The upper plate of a cargo drone's body closes it 60 mm above the floor, ties four arm sockets together and lets a mechanic reach the electronics in the field. With x across and y aft in mm from the centreline, the sockets root at (±157,−345), aimed 34° forward of abeam, and (±160,−95), aimed 55° aft; at the root and 100 inboard each has M4 screws 42 off the arm's line, a 5 mm pin on it and 6 mm tabs 5 to 32 off it, and brings in up to 313 N m. M4 screws also come at (±118,−469.5), (±183,−287), (±183,−165), (±141,−33), (±149,−23), (±149,−11), (±154,17) and (±174,17), side wall tabs at (±187…189.5,−231…−173), and sealed hatches need M4 nuts at (0,−340), (0,−285) and (±56,−156), to reach a 112 × 56 tray about (0,−385) and lugs at (±17,−180) and (±40,−180); 40 a year, IP54.

Access and stiffness compete here, so I cut two separate openings. The front one is 208 mm wide and 109 mm long, and passes the 112 x 56 mm tray. The second, 152 mm wide and 108 mm long, exposes the screws of all four lugs. Between them 77 mm of plate remains and ties the left side to the right. Their corners have an 8 mm radius, which a gasket can follow.

The plate is 2.5 mm 6061-T6. An arm's moment puts 313 N m / 62.5 mm = 5.0 kN into it, which is 73 MPa across the 68 mm² left in a socket's row. Laser cutting gives the outline, openings and slots without a tool, and the slots have 0.3 mm of play. The 5.05 mm pin seats and the 5.4 mm seats of the clinch nuts need a truer size, so they are drilled in a jig. Paint finishes it, with the pin and nut seats masked, as a coat of only 0.03 mm on the wall would use up the pins' 0.05 mm of play.

CAD program (build123d, mm):

```python
"""Deck."""

from build123d import *

CLEAR = {2.5: 2.9, 3: 3.4, 4: 4.5, 5: 5.5, 6: 6.6, 8: 8.4}
PLATE = 2.5
THICK = 6
SLOT_PLAY = 0.3
BELLY_Z, GAP = 385, 60
FLOOR_Z = BELLY_Z + PLATE
AXIS_Z = FLOOR_Z + GAP / 2
NOSE_Y, BACK_Y = -478, -119
PLAN = [(130, NOSE_Y), (141, -426), (190, -333), (202, -143), (202, -97), (184, -70), (183, 16), (176, 26), (141, 26), (134, -41), (117, -66), (109, -78), (78, BACK_Y)]
FRONT_OPENING = [(104, -460), (104, -382), (48, -351)]
CENTRE_OPENING = [(42, -274), (76, -232), (76, -187), (50, -166)]
CLINCH_D = 5.4
CORNER = 12
CORNER_AT = (118, NOSE_Y + PLATE + CORNER / 2)
SIDE_X = 187
SIDE_TAB = (-231, -173)
POST_D = 8
SIDE_POSTS = [(SIDE_X - POST_D / 2, -165), (SIDE_X - POST_D / 2, -287)]
TAB_SPAN = (5, 32)
FRONT_HATCH_SCREW = (0, -340)
CENTRE_HATCH_SCREWS = [(56, -156), (-56, -156), (0, -285)]
HATCH_SCREWS = CENTRE_HATCH_SCREWS + [FRONT_HATCH_SCREW]
FRONT_ROOT = (157, -345)
FRONT_ANGLE = -34
REAR_ROOT = (160, -95)
REAR_ANGLE = 55
ROWS, ROW_Y = (0, -100), 42  # each arm's socket has two rows of tabs, with a screw at each end and a dowel in the middle
DOWEL_SEAT = 5.05
HORN_SCREWS = [(141, -33), (149, -23), (149, -11), (154, 17), (174, 17)]
SIDES = (1, -1)


def both(points):
    """The points and their reflections across the centre plane."""
    return [(s * p[0], *p[1:]) for s in SIDES for p in points]


def closed(half):
    """A whole outline from its right half."""
    return half + [(-x, y) for x, y in reversed(half) if x]


def arm_place(root, angle, side):
    return Pos(side * root[0], root[1], AXIS_Z) * Rot(0, 0, angle if side > 0 else 180 - angle)


def point(place, x=0, y=0, z=0):
    return tuple((place * Pos(x, y, z)).position)


ARMS = [arm_place(FRONT_ROOT, FRONT_ANGLE, s) for s in SIDES] + [arm_place(REAR_ROOT, REAR_ANGLE, s) for s in SIDES]
POSTS = both(SIDE_POSTS)
ROW_SCREWS = [point(arm, x, s * ROW_Y)[:2] for arm in ARMS for x in ROWS for s in SIDES]
DOWELS = [point(arm, x)[:2] for arm in ARMS for x in ROWS]
DECK_SCREWS = POSTS + ROW_SCREWS + both(HORN_SCREWS)


def holes(points, d):
    with Locations(*points):
        Circle(d / 2, mode=Mode.SUBTRACT)


def outline(points, radius, mode=Mode.ADD):
    """A polygon with rounded corners in the current sketch."""
    area = sum(a[0] * b[1] - a[1] * b[0] for a, b in zip(points, points[1:] + points[:1]))
    face = Face(Wire.make_polygon(points if area > 0 else points[::-1]))
    add(face.fillet_2d(radius, face.vertices()) if radius else face, mode=mode)


def slot(x0, x1, y0, y1):
    """The slot for a tab of these limits."""
    with Locations(((x0 + x1) / 2, (y0 + y1) / 2)):
        Rectangle(abs(x1 - x0) + SLOT_PLAY, abs(y1 - y0) + SLOT_PLAY, mode=Mode.SUBTRACT)


def frame_slots():
    """Slots for the tabs of arm sockets and side walls, and the dowels' seats, alike in both plates."""
    holes(DOWELS, DOWEL_SEAT)
    for arm in ARMS:
        with Locations(*[Pos(0, 0, -AXIS_Z) * arm * Pos(x, s * sum(TAB_SPAN) / 2, 0) for x in ROWS for s in SIDES]):
            Rectangle(THICK + SLOT_PLAY, TAB_SPAN[1] - TAB_SPAN[0] + SLOT_PLAY, mode=Mode.SUBTRACT)
    for s in SIDES:
        slot(s * SIDE_X, s * (SIDE_X + PLATE), *SIDE_TAB)


with BuildPart() as deck:
    with BuildSketch():
        outline(closed(PLAN), 5)
        outline(closed(FRONT_OPENING), 8, Mode.SUBTRACT)
        outline(closed(CENTRE_OPENING), 8, Mode.SUBTRACT)
        frame_slots()
        holes(DECK_SCREWS + both([CORNER_AT]), CLEAR[4])
        holes(HATCH_SCREWS, CLINCH_D)
    extrude(amount=PLATE)

result = deck.part
```
